- **Job:** join a sweeper's roller to its bearing and its belt pulley. The roller is changed by hand, by sliding it off sideways; this piece stays behind in the bearing.
- **Datum:** the journal's inner end, 30 mm inside the roller's tube. Distances run outward along the axis.
- **Roller tube:** square, 24 mm inside, ending at 30.
- **Bearing:** bore 20, from 48.4 to 69. Its inner ring is 28.6 mm outside and needs a shoulder.
- **Pulley with hub:** aluminium, bore 20, from 69 to 99.5, with a keyway for a 6 × 6 × 20 key. It is to be held by a washer 24 mm across.
- **Load:** 12 N m at most, and a belt pull of up to 400 N centred 30 mm beyond the bearing's middle.
- **Surroundings:** wet grit.
- **Number:** 300 a year.

One turned piece of S235 carries all three neighbours. The 28 mm end is milled to a 23.6 mm square for 30 mm, which drives the tube with 0.4 mm of play. A 4 mm chamfer leads it in, so the roller finds it by hand.

The 28 mm part ends at 48.4 and is the bearing's shoulder. From there a 20 mm shaft runs to 99, 0.5 mm short of the pulley's face. An M8 screw in its end therefore clamps washer, pulley and inner ring against the shoulder.

Bending at the bearing is 400 × 30 / 785 = 15 MPa. The key bears on its hub with 1,200 N over about 35 mm², or 34 MPa. The first is low for mild steel and the second for the pulley's aluminium, so nothing is hardened. Zinc plating, with the fits masked, keeps off rust.

The part in OpenSCAD (millimetres):

```openscad
// Drive journal.

$fn = 96;

KEY_GRIP = 0.02;
ROLLER_LENGTH = 496;
TUBE = 30;
TUBE_WALL = 3;
PLUG_DEPTH = 30;
PLUG_PLAY = 0.4;
JOURNAL_D = 28;
JOURNAL_LEAD = 4;
BEARING = [20, 47, 20.6];  // 3204, two rows
ARM_X = 287;
PULLEY_X = 295.5;
PULLEY_WIDTH = 22;
ROLLER_KEY = [20, 6, 6];
EDGE = 0.5;
eps = 0.01;

// How far a hub's keyway reaches from the axis, to DIN 6885.
function keyway(d, key) = d / 2 + lookup(key[1], [[5, 2.3], [6, 2.8], [8, 3.3]]);

JOURNAL_X = ROLLER_LENGTH / 2 - PLUG_DEPTH;
JOURNAL_PLUG = [JOURNAL_D, ARM_X - BEARING[2] - JOURNAL_X];
PLUG_SQUARE = TUBE - 2 * TUBE_WALL - PLUG_PLAY;
DRIVE_END = PULLEY_X + PULLEY_WIDTH - 0.5 - JOURNAL_X;
JOURNAL_KEY_AT = DRIVE_END - 3 - ROLLER_KEY[0] / 2;
END_THREAD = 18;
END_DRILLED = 26;

// It stays in its arm's bearing; its square end, with a lead-in, slips into the roller's tube.
module journal(end, square_length) {
    plug_r = JOURNAL_PLUG[0] / 2;
    shaft_r = BEARING[0] / 2;

    difference() {
        rotate_extrude()
            polygon([
                [0, 0],
                [plug_r - JOURNAL_LEAD, 0],
                [plug_r, JOURNAL_LEAD],
                [plug_r, JOURNAL_PLUG[1]],
                [shaft_r, JOURNAL_PLUG[1]],
                [shaft_r, end - EDGE],
                [shaft_r - EDGE, end],
                [0, end]
            ]);

        translate([0, 0, -eps])
            linear_extrude(square_length + eps)
                difference() {
                    circle(JOURNAL_D);
                    square(PLUG_SQUARE, center = true);
                }

        translate([0, 0, end - END_THREAD])
            cylinder(r = 4, h = END_THREAD + eps);  // M8
        translate([0, 0, end - (END_DRILLED - 2)])
            cylinder(r = 3.4, h = END_DRILLED - 2 + eps);
    }
}

function key_floor(d, key) = keyway(d, key) - 0.3 - key[2];

// The P9 slot for a round-ended key in a shaft along z; it opens toward +x.
module key_seat(d, key, at) {
    width = key[1] - KEY_GRIP;

    translate([key_floor(d, key), 0, at])
        rotate([90, 0, 90])
            linear_extrude(key[2])
                hull()
                    for (side = [-1, 1])
                        translate([0, side * (key[0] - width) / 2])
                            circle(d = width);
}

difference() {
    journal(DRIVE_END, PLUG_DEPTH);
    key_seat(BEARING[0], ROLLER_KEY, JOURNAL_KEY_AT);
}
```
